Eight plastic fingers round a paint atomizer charge the air at their tips, and each needs an electrode: 800 a year.

Measure from the finger's front face, backward. A 1.5 mm hole leads in from the face and opens into a 118 degree cone, the end of a 10.5 mm bore; the cone's wide rim lies 7 mm back. At 11.1 mm stands the flat end of a resistor, 9 mm across, which a spring behind it pushes forward.

The electrode must make contact with the resistor, concentrate the field in front of the finger, and give hands and wiping cloths as little as possible to catch on. It is loaded from the rear. At 80 kV each one passes about 44 microamperes, in spray mist and wash water.

Contact at one end and a sharp point at the other make this a small turned part, pointed on the bar and then parted off. Stainless steel keeps its point in mist and wash water.

The head is 10 mm across, so it drops down the 10.5 mm bore. Its front is a cone of the same 118 degrees as the bore's end. The resistor's spring seats one in the other, which centres the needle and fixes how far it stands out, with no thread or glue. The flat back gives the resistor's cap its full face to bear on.

A 1.4 mm stem passes the 1.5 mm hole. Its last 1.5 mm taper to a tip 0.2 mm across, which stands only 0.5 mm out of the finger: enough to free the point, little to catch on. The whole needle is 11.6 mm long.

The part in CadQuery (millimetres):

```python
"""Needle. Its flat back is at z = 0, 11.1 mm behind the finger's front face, and z runs forward to the tip."""

import math
import cadquery as cq

POINT = math.tan(math.radians(31))  # height of a 118 degree drill point, per mm of radius

SPRING_L = 8
SPLAY = 30
FINGER_R = 75
BOSS_H = 18
RING_POCKET_R = 65.7
SIN = math.sin(math.radians(SPLAY))
HOOP_D = 3
HOOP_R = RING_POCKET_R - HOOP_D / 2
HOOP_ALONG = (HOOP_R - FINGER_R) / SIN  # where a live hoop of wire, on which the resistors' springs stand, crosses each finger's axis
FINGER_L = 133
RESISTOR_L = 152
FINGER_BORE = 10.5
NEEDLE_HEAD_D, NEEDLE_R, NEEDLE_SEAT = 10, 0.7, 126  # its head seats in the cone that ends the finger's bore
RESISTOR_Z = HOOP_ALONG + HOOP_D / 2 + SPRING_L - BOSS_H
NEEDLE_Z = RESISTOR_Z + RESISTOR_L
NEEDLE_SHOULDER = NEEDLE_SEAT - NEEDLE_Z + (FINGER_BORE - NEEDLE_HEAD_D) / 2 * POINT
NEEDLE = [
    (0, 0),
    (NEEDLE_HEAD_D / 2, 0),
    (NEEDLE_HEAD_D / 2, NEEDLE_SHOULDER),
    (NEEDLE_R, NEEDLE_SHOULDER + (NEEDLE_HEAD_D / 2 - NEEDLE_R) * POINT),
    (NEEDLE_R, FINGER_L - NEEDLE_Z - 1),
    (0.1, FINGER_L - NEEDLE_Z + 0.5),
    (0, FINGER_L - NEEDLE_Z + 0.5),
]

result = cq.Workplane("XZ").polyline(NEEDLE).close().revolve(360, (0, 0, 0), (0, 1, 0))
```
